This panel covers the back of a robotic mower round the foot of its arm, standing up through a 175 × 425 mm opening in the outer shell, which is lifted off upward over it; positions count rearward from the axis of the arm's turntable, whose rim is 84 mm across with its underside 260 mm above the ground. On the centre line it lets through a stop pad of 124 × 34 mm at 315 mm, which springs up against its underside with about 6 N, and a key field of 80 × 40 mm at 253 mm; a cable socket with an 8.8 mm stem sits at 103 mm, 58 mm to the left, and two 6 mm magnets at 205 mm, 42 mm either side. It rests on four pads 61 mm either side of the centre, at 80 and 286 mm, covers a satellite and mobile phone antenna, and lives in sun and rain; 20 are needed a year.

The antenna rules out metal, and a large shallow tray at 20 a year suits vacuum forming. The sheet is 3 mm ASA, black right through, so it needs no paint over the antenna.

The sides lean in by 5°. That releases the panel from its form and lets the shell lift off without catching. The top is 258 mm above the ground, 2 mm below the turntable's rim, and level to 120 mm behind the turntable's axis. From there it falls by 2.5° toward the tail, so rain runs off that part; on the level part a film of water may stand, which does ASA no harm. Its edges are rounded to 6 mm.

All openings are routed after forming. The one for the turntable is 88 mm across, 2 mm clear of the rim all round. The stop pad's leaves 0.6 mm round the pad, too little to catch a finger, while the pad's flange bears from below. A groove 2 mm wide follows the outline. The panel is bonded to its four pads, so no screw heads show.

CAD program (build123d, mm):

```python
"""Deck. z counts from the ground, +y runs rearward and +x to the left; the turntable's axis stands at y = -165."""

import math
from functools import cache
from build123d import *

WALL = 3
DECK_PLAN = [(0, -240, 100), (69, -214, 32), (88, -110, 400), (79, 184, 26), (0, 193, 300)]
DECK_FOOT, DECK_TOP, DECK_BREAK, DECK_SLOPE, DECK_DRAFT = 214, 258, -45, 2.5, 5
DECK_SEAM, GROOVE, GROOVE_DEPTH = 11.5, 2, 0.6
STOP_Y = 150
STOP_HALF = 62
STOP_DEPTH = 34
KEYPAD, KEYPAD_Y, PANEL_MAGNET = (80, 40), -62, (42, -110)  # the key field's size, then its place and the magnets', counted from the stop pad
CAMERA_CABLE_AT = (58, -62)
GROMMET_HOLE = 9
ARM_Y = -165
ADD, CUT, KEEP = Mode.ADD, Mode.SUBTRACT, Mode.INTERSECT
X, Y, Z = Vector(1, 0, 0), Vector(0, 1, 0), Vector(0, 0, 1)
SIDES = (1, -1)


def cos(angle):
    return math.cos(math.radians(angle))


def tan(angle):
    return math.tan(math.radians(angle))


def both(spots):
    """Each spot and its twin across the centre plane."""
    return [(side * u, *rest) for u, *rest in spots for side in SIDES]


def whole(half):
    """A symmetric outline from one half of it."""
    return [*half, *[(-u, *rest) for u, *rest in reversed(half) if u]]


def inset(corners, by):
    """An anticlockwise outline of (u, v, radius), moved inward."""
    moved = []
    for a, b, c in zip(corners[-1:] + corners[:-1], corners, corners[1:] + corners[:1]):
        come, go = (Vector(b[:2]) - Vector(a[:2])).normalized(), (Vector(c[:2]) - Vector(b[:2])).normalized()
        spot = Vector(b[:2]) + Z.cross(come + go) * (by / (1 + come.dot(go)))
        moved.append((spot.X, spot.Y, max(b[2] - by * math.copysign(1, come.cross(go).Z), 0)))
    return moved


def outline(corners):
    """A sketch from corners (u, v) or (u, v, radius)."""
    with BuildSketch() as sketch:
        with BuildLine():
            Polyline(*[corner[:2] for corner in corners], close=True)
        make_face()
        for u, v, radius in (corner for corner in corners if len(corner) > 2 and corner[2]):
            fillet(sketch.vertices().sort_by_distance((u, v, 0))[0], radius)
    return sketch.sketch


def rect(u0, u1, v0, v1, radius=0):
    return outline([(u0, v0, radius), (u1, v0, radius), (u1, v1, radius), (u0, v1, radius)])


def plane(axis, at):
    """Sketch planes: across x the sketch reads (y, z), across y (x, z), across z (x, y)."""
    return {"x": Plane.YZ.offset(at), "y": Plane.XZ.offset(-at), "z": Plane.XY.offset(at)}[axis]


def pad(axis, start, end, sketch, mode=ADD):
    low, high = sorted((start, end))
    extrude(plane(axis, low) * sketch, high - low, dir={"x": X, "y": Y, "z": Z}[axis], mode=mode)


def drafted(plan, datum, low, high, draft, depth):
    loft([plane("z", z) * outline(inset(whole(plan), depth + (z - datum) * tan(draft))) for z in (low, high)], ruled=True)


def deck_side(depth):
    top, tail = DECK_TOP - depth, 220
    return outline([(-260, 190), (tail, 190), (tail, top - (tail - DECK_BREAK) * tan(DECK_SLOPE)), (DECK_BREAK, top, 400), (-260, top)])


@cache
def deck_form(depth, foot=DECK_FOOT):
    with BuildPart() as part:
        drafted(DECK_PLAN, DECK_FOOT, foot, DECK_TOP + 5, DECK_DRAFT, depth)
        pad("x", -100, 100, deck_side(depth), KEEP)
        fillet([edge for edge in part.edges() if edge.bounding_box().min.Z > DECK_FOOT + 10 and (edge.geom_type != GeomType.LINE or abs(edge.center().X) > 1)], 6 - depth)
    return part.part


def stop_outline(grow):
    return rect(-STOP_HALF - grow, STOP_HALF + grow, STOP_Y - STOP_DEPTH / 2 - grow, STOP_Y + STOP_DEPTH / 2 + grow, 11 + grow)


def keypad_outline(grow, y=0):
    length, width = KEYPAD
    return rect(-length / 2 - grow, length / 2 + grow, y - width / 2 - grow, y + width / 2 + grow, 8 + grow)


def deck_openings():
    magnets = [Pos(x, STOP_Y + y * cos(DECK_SLOPE)) * Circle(3.2) for x, y in both([PANEL_MAGNET])]
    return [Pos(0, ARM_Y) * Circle(44), stop_outline(0.6), Pos(CAMERA_CABLE_AT) * Circle(GROMMET_HOLE / 2), keypad_outline(0, STOP_Y + KEYPAD_Y), *magnets]


def deck_seam(shrink):
    return outline(inset(whole(DECK_PLAN), DECK_SEAM + shrink))


openings = deck_openings()
with BuildPart() as seam:
    pad("z", DECK_FOOT, DECK_TOP + 1, deck_seam(-GROOVE / 2) - deck_seam(GROOVE / 2))
    pad("x", -100, 100, deck_side(GROOVE_DEPTH), CUT)
with BuildPart() as part:
    add(deck_form(0))
    add(deck_form(WALL, DECK_FOOT - 9), mode=CUT)
    add(seam.part, mode=CUT)
    for opening in openings:
        pad("z", DECK_FOOT, DECK_TOP + 1, opening, CUT)

result = part.part
```
